Operators set the height of a stirring shaft by hand, then lock it. A slit collet grips the 9.5 mm shaft, and your nut closes the collet.

Datum is the lower end face of the spindle, z up. The spindle's end has an M14 × 1 thread from z = 0 to 7. The collet hangs below it from 0 to −8, is 12.8 mm outside, and tapers over its lowest 3.5 mm to 11.4 mm. Its top bears on the spindle's face.

The joint must hold 0.5 N m and about 7 N of hanging weight after tightening by hand to some 1 N m; a spanner holds the spindle. It works above open vessels of warm dilute acid. Six per machine, 480 a year.

The nut has to pull up and squeeze in one movement, so it has an inner cone under its thread. The cone matches the collet's 11.3 degrees each side and runs from 11.2 to 13 mm over 4.5 mm, longer than the collet's taper, so the collet seats before it reaches either end.

Hand torque of 1 N m gives about 1 / (0.2 × 0.014) = 360 N along the thread. The cone turns that into 360 / tan 20° = 990 N on the shaft, and with friction of 0.15 at 4.75 mm radius it holds 0.7 N m.

The M14 × 1 thread is 8 mm long, of which 6 mm is engaged. The outside is 21 mm over 11.5 mm, knurled for fingers, with a 17 mm collar above; total length is 14.5 mm. The knurl is straight: 82 grooves, 0.35 mm deep at 0.8 mm pitch, that run out in the chamfers. A smooth nut would slip in wet fingers: with friction of 0.2, a pinch of 100 N turns it with only 100 × 0.2 × 0.021 = 0.4 N m, and the shaft would then hold 0.3 N m of the 0.5 it needs.

Cone and thread are turned in one chucking, so they run true together. The nut is of 316, like the collet and the shaft. 303 threads more cleanly, but dilute acid attacks its sulphides, and no cloth reaches the vapour that condenses in the thread and cone. 316 galls more readily, so the thread, and only the thread, gets a smear of food-grade PTFE grease, renewed when the nut comes off for cleaning; it also keeps friction down to the 0.2 reckoned above. The spindle is of 303, and its threaded end meets the same vapour, so I ask its designer for 316 too.

The model, in CadQuery:

```python
"""Chuck nut, of stainless steel 316, upright as in use. The spindle's lower end face, the brief's z = 0, lies at z = -102 here."""

import cadquery as cq

NOSE_Z = -102
NOSE_D = 14
CHUCK_D = 21
CHUCK_Z = -110.5
KNURL_GROOVES, KNURL_DEPTH = 82, 0.35  # straight, 0.8 pitch

NOSE_L = 7
CHUCK_TOP, CHUCK_THREAD_Z, CHUCK_CORE = NOSE_Z + NOSE_L - 1, NOSE_Z - 2, NOSE_D - 1
edge = 0.6

# Half section from (diameter, z) points, both lists rising
CHUCK_OUT = [
    (CHUCK_D - 2 * edge, CHUCK_Z),
    (CHUCK_D, CHUCK_Z + edge),
    (CHUCK_D, CHUCK_Z + 11.5 - edge),
    (CHUCK_D - 2 * edge, CHUCK_Z + 11.5),
    (17, CHUCK_Z + 11.5),
    (17, CHUCK_TOP - edge),
    (17 - 2 * edge, CHUCK_TOP),
]
CHUCK_IN = [(11.2, CHUCK_Z), (CHUCK_CORE, NOSE_Z - 4), (CHUCK_CORE, CHUCK_THREAD_Z), (NOSE_D, CHUCK_THREAD_Z), (NOSE_D, CHUCK_TOP)]

body = (
    cq.Workplane("XZ")
    .polyline([(d / 2, z) for d, z in CHUCK_OUT + CHUCK_IN[::-1]])
    .close()
    .revolve(360, (0, 0, 0), (0, 1, 0))
)

grooves = (
    cq.Workplane("XY", origin=(0, 0, CHUCK_Z))
    .polarArray(CHUCK_D / 2, 180 / KNURL_GROOVES, 360, KNURL_GROOVES)
    .polygon(4, 2 * KNURL_DEPTH)  # a corner points inward and cuts a 90 degree groove
    .extrude(CHUCK_TOP - CHUCK_Z)  # passes outside the 17 collar
)

result = body.cut(grooves)
```
